Design the plate that closes the back of a servo motor, holds its rear bearing and carries the encoder. Measure from the housing's rear face, which has a 100 mm bore, a cross-shaped outline 110 mm wide with 74 mm arms, and four M5 threads on a 113 mm circle, the first at 57.5°. The 40 x 12 bearing ends level with that face. It must slide endwise but not creep round when the aluminium is warm, and spring washers 31 x 39 need 2 mm behind it, pressing with up to 162 N. The bearing carries 262 N across. An 8 mm shaft stub passes through to the encoder, whose two M3 screws sit 29 mm either side of the axis. A cover with a 72 mm round mouth, and a bay in it 36 mm wide that reaches 50 mm above the axis, takes four M4 screws on an 89 mm circle at 45°, over a 1.5 mm gasket to be squeezed to 1.2, and a cable screen needs an M4 earth point 43 mm above the axis. Oil splashes the outside. Yearly need: 20,000.

A380 die casting gives plate, hub, bosses and ribs in one shot. The spigot, bearing seat and centre hole are then turned in one chucking, so the bearing runs true to the housing.

The plate is 5 mm thick, cored to a 3.5 mm web inside the spigot. The seat's floor lies 2 mm behind the housing face, which sets the springs' room, and 3 mm of metal remains behind it. The 24 mm centre hole clears the stub yet leaves the floor whole under the 31 mm washers. A groove 42.5 mm across in the seat takes a 1.5 mm O-ring, which grips the bearing's outer ring against creep and still lets it slide.

A second O-ring groove in the 6.5 mm spigot keeps oil out. Round the four cover threads stand 1.2 mm stops, so the screws cannot overcrush the gasket. A raised ring, 71.4 mm across, centres the cover. The M4 cover threads are blind.

The part in FreeCAD (millimetres):

```python
"""Rear shield."""

import FreeCAD as App
import Part
from FreeCAD import Vector
from math import cos, radians, sin, tan

THREADS = {3: (0.5, 3.4), 4: (0.7, 4.5), 5: (0.8, 5.5), 6: (1.0, 6.6)}
TAP_RUN_OUT = 2.5
DRILL_POINT = 140
LEAD_IN = 0.5
STOCK = 0.5  # on the cast faces that are machined
DRAFT, CORE_DRAFT = 1.5, 2.5
SQUEEZE = 0.2
FLANGE = 111.2
FLANGE_T = 12
TIE_CIRCLE = 113
TIE_ANGLE = 57.5
TIE_M = 5
WEB, SHIELD_RIB, SHIELD_BOSS_D = 3.5, 3, 8.5
REAR_BEARING, REAR_BEARING_AT = (17, 40, 12, 24.4), 126  # 6203
SEAT_PLAY = 0.016  # outer rings slide into their seats, drawn inside H7
HUB_WALL = 3.5
SPIGOT_H, SPIGOT_WALL, SPIGOT_PLAY = 6, 4, 0.03
GROOVE_W = 2
GROOVE_DEPTH = 1.2
GROOVE_AT = 1.5
SEAT_GROOVE_DEPTH = 1.25
HOUSING, HOUSING_L, BLOCK, BLOCK_R, RELIEF_R = 110, 126, 74, 3, 5
STATOR_D = 100
EARTH_M = 4
REAR_AT = FLANGE_T + HOUSING_L
REAR_T = 5
WAVE_GAP = 2
REAR_HOLE_D, REAR_BOSS_H, COVER_RING_H, COVER_RING_T, COVER_RING_PLAY = 24, 8, 3.5, 2.5, 0.3
SCREEN_Y, SMALL_THREAD = 43, 8
COVER_D = 78
COVER_WALL = 3
COVER_CIRCLE = 89
COVER_M = 4
COVER_THREAD = 8
GASKET_T = 1.5
COVER_STOP_D = 8.5
GASKET_GAP = GASKET_T * (1 - SQUEEZE)
ENCODER_CIRCLE = 58
ENCODER_M = 3

ORIGIN, Z_AXIS = Vector(0, 0, 0), Vector(0, 0, 1)


def polar(radius, angle):
    return radius * cos(radians(angle)), radius * sin(radians(angle))


def ring_of(circle, count, first=0):
    return [polar(circle / 2, first + 360 * k / count) for k in range(count)]


def lean(height, angle):
    return abs(height) * tan(radians(angle))


TIE_HOLES = ring_of(TIE_CIRCLE, 4, TIE_ANGLE)
COVER_HOLES = ring_of(COVER_CIRCLE, 4, 45)
ENCODER_HOLES = ring_of(ENCODER_CIRCLE, 2)


def polygon_face(points):
    return Part.Face(Part.makePolygon(points + [points[0]]))


def revolved_section(points):
    """A section of (radius, z) points, revolved about z."""
    return polygon_face([Vector(r, 0, z) for r, z in points]).revolve(ORIGIN, Z_AXIS, 360)


def drafted_pin(d, start, end, draft):
    """A boss or core pin along z, d across at its root."""
    height = abs(end - start)
    return Part.makeCone(d / 2, d / 2 - lean(height, draft), height, Vector(0, 0, start), Vector(0, 0, end - start))


def drafted_rib(inner, outer, thickness, start, inner_end, outer_end):
    """A radial rib along x that stands on z = start and thins toward its sloping crest."""
    height = max(inner_end - start, outer_end - start, key=abs)
    side = polygon_face([Vector(x, -thickness, z) for x, z in
                         [(inner, start), (outer, start), (outer, outer_end), (inner, inner_end)]])
    crest = thickness / 2 - lean(height, DRAFT)
    section = polygon_face([Vector(0, y, z) for y, z in
                            [(-thickness / 2, start), (thickness / 2, start), (crest, start + height), (-crest, start + height)]])
    return side.extrude(Vector(0, 2 * thickness, 0)).common(section.extrude(Vector(outer, 0, 0)))


def tapped_hole(d, depth, run_out=TAP_RUN_OUT):
    """A blind thread going down from z = 0, with its drilled run-out."""
    pitch = THREADS[d][0]
    core, drilled = (d - pitch) / 2, depth + run_out * pitch
    point = drilled + core / tan(radians(DRILL_POINT / 2))
    return revolved_section([(0, 0), (d / 2, 0), (d / 2, -depth), (core, -depth), (core, -drilled), (0, -point)])


def through_hole(d, x, y):
    return Part.makeCylinder(d / 2, 2 * FLANGE, Vector(x, y, -FLANGE))


def spigot_profile(bore, seat, way):
    """A shield's spigot from its seat face to its end, with O-ring groove and lead-in."""
    r = (bore - SPIGOT_PLAY) / 2
    floor = bore / 2 - GROOVE_DEPTH
    steps = [(r, 0), (r, GROOVE_AT), (floor, GROOVE_AT), (floor, GROOVE_AT + GROOVE_W), (r, GROOVE_AT + GROOVE_W),
             (r, SPIGOT_H - LEAD_IN), (r - LEAD_IN, SPIGOT_H)]
    return [(radius, seat + way * z) for radius, z in steps]


REAR_SEAT_R = (REAR_BEARING[1] + SEAT_PLAY) / 2
REAR_HUB_END = REAR_BEARING_AT - REAR_AT - LEAD_IN
REAR_SEAT_FLOOR = REAR_BEARING_AT + REAR_BEARING[2] + WAVE_GAP - REAR_AT
REAR_SEAT_PROFILE = [(REAR_SEAT_R + LEAD_IN, REAR_HUB_END), (REAR_SEAT_R, REAR_HUB_END + LEAD_IN), (REAR_SEAT_R, REAR_SEAT_FLOOR),
                     (REAR_HOLE_D / 2, REAR_SEAT_FLOOR), (REAR_HOLE_D / 2, REAR_T)]
SEAT_GROOVE_AT = REAR_BEARING_AT + REAR_BEARING[2] / 2 - REAR_AT
REAR_WEB = REAR_T - WEB
COVER_RING_R = COVER_D / 2 - COVER_WALL - COVER_RING_PLAY
SCREEN_HOLE = (0, SCREEN_Y)


def plate_outline(inset, z):
    """The cross-shaped outline of the plate at height z, moved inward by inset."""
    a, b = HOUSING / 2 - inset, BLOCK / 2 - inset
    r, relief = BLOCK_R - inset, RELIEF_R + inset
    edges = []
    for k in range(4):
        turn = 90 * k

        def at(x, y):
            c, s = [(1, 0), (0, 1), (-1, 0), (0, -1)][k]
            return Vector(c * x - s * y, s * x + c * y, z)

        def arc(x, y, radius, first, last):
            points = []
            for angle in (first, (first + last) / 2, last):
                dx, dy = polar(radius, angle)
                points.append(at(x + dx, y + dy))
            return Part.Arc(*points).toShape()

        edges += [
            Part.LineSegment(at(a, r - b), at(a, b - r)).toShape(),
            arc(a - r, b - r, r, 0, 90),
            Part.LineSegment(at(a - r, b), at(b + relief, b)).toShape(),
            arc(b + relief, b + relief, relief, 270, 180),
            Part.LineSegment(at(b, b + relief), at(b, a - r)).toShape(),
            arc(b - r, a - r, r, 0, 90),
        ]
    return Part.Wire(edges)


def rear_shield_casting():
    spigot, hub, rim = STATOR_D / 2 + STOCK, REAR_SEAT_R + HUB_WALL, STATOR_D / 2 - SPIGOT_WALL
    spigot_end, hub_end = -SPIGOT_H - STOCK, REAR_HUB_END - STOCK
    casting = Part.makeLoft([plate_outline(0, -STOCK), plate_outline(lean(REAR_T + STOCK, 2), REAR_T)], True, True)
    casting = casting.makeFillet(0.8, [e for e in casting.Edges if e.CenterOfMass.z > REAR_T - 0.01])
    # Spigot, bearing hub, bosses and ribs
    casting = casting.fuse(drafted_pin(2 * (spigot + lean(SPIGOT_H, DRAFT)), -STOCK, spigot_end, DRAFT))
    casting = casting.cut(drafted_pin(2 * rim, spigot_end, REAR_WEB, CORE_DRAFT))
    casting = casting.fuse(drafted_pin(2 * (hub + lean(REAR_WEB - hub_end, DRAFT)), REAR_WEB, hub_end, DRAFT)).removeSplitter()
    casting = casting.makeFillet(1, [e for e in casting.Edges
                                     if isinstance(e.Curve, Part.Circle) and abs(e.CenterOfMass.z - REAR_WEB) < 0.01])
    boss = drafted_pin(SHIELD_BOSS_D - 0.5, REAR_WEB, -REAR_BOSS_H, DRAFT)
    added = [boss.translated(Vector(x, y, 0)) for x, y in COVER_HOLES]
    boss = drafted_pin(SHIELD_BOSS_D - 1, REAR_WEB, REAR_T - SMALL_THREAD, DRAFT)
    added += [boss.translated(Vector(x, y, 0)) for x, y in ENCODER_HOLES + [SCREEN_HOLE]]
    rib = drafted_rib(hub - 1, COVER_CIRCLE / 2, SHIELD_RIB, REAR_WEB, hub_end + 2, spigot_end + 2)
    added += [rib.rotated(ORIGIN, Z_AXIS, angle) for angle in (45, 135, 225, 315)]
    rib = drafted_rib(hub - 1, ENCODER_CIRCLE / 2, SHIELD_RIB + 2, REAR_WEB, REAR_T - SMALL_THREAD + 0.5, REAR_T - SMALL_THREAD + 0.5)
    added += [rib.rotated(ORIGIN, Z_AXIS, angle) for angle in (0, 180)]
    # The stops that the cover is screwed down on, and the ring that centres it
    stop = drafted_pin(COVER_STOP_D, REAR_T, REAR_T + GASKET_GAP, CORE_DRAFT)
    added += [stop.translated(Vector(x, y, 0)) for x, y in COVER_HOLES]
    inner, crest = COVER_RING_R - COVER_RING_T, REAR_T + COVER_RING_H
    added.append(revolved_section([(inner, REAR_T), (COVER_RING_R, REAR_T), (COVER_RING_R - LEAD_IN, crest), (inner + 0.3, crest)]))
    casting = casting.multiFuse(added).removeSplitter()
    seat, hole = REAR_SEAT_R - STOCK / 2, REAR_HOLE_D / 2 - STOCK
    return casting.cut(revolved_section([(0, hub_end), (seat, hub_end), (seat - lean(REAR_BEARING[2], CORE_DRAFT), REAR_SEAT_FLOOR - STOCK),
                                         (hole + 0.1, REAR_SEAT_FLOOR - STOCK), (hole - 0.2, REAR_T), (0, REAR_T)]))


far, spigot = FLANGE, spigot_profile(STATOR_D, 0, -1)
land = spigot[-1][0] - 0.6
shield = rear_shield_casting()
shield = shield.cut(revolved_section([(far, 0), *spigot, (land, -SPIGOT_H - STOCK - 0.1), (land, -far), (far, -far)]))
shield = shield.cut(revolved_section([(0, -far), (land, -far), (land, REAR_HUB_END), *REAR_SEAT_PROFILE, (0, REAR_T)]))
shield = shield.cut(Part.makeCylinder(REAR_BEARING[1] / 2 + SEAT_GROOVE_DEPTH, GROOVE_W, Vector(0, 0, SEAT_GROOVE_AT - GROOVE_W / 2)))
for x, y in TIE_HOLES:
    shield = shield.cut(through_hole(THREADS[TIE_M][1], x, y))
for x, y in COVER_HOLES:
    shield = shield.cut(tapped_hole(COVER_M, COVER_THREAD).translated(Vector(x, y, REAR_T + GASKET_GAP)))
for x, y in ENCODER_HOLES:
    shield = shield.cut(through_hole(ENCODER_M, x, y))
shield = shield.cut(through_hole(EARTH_M, *SCREEN_HOLE))

result = shield.removeSplitter()
Part.show(result)
```
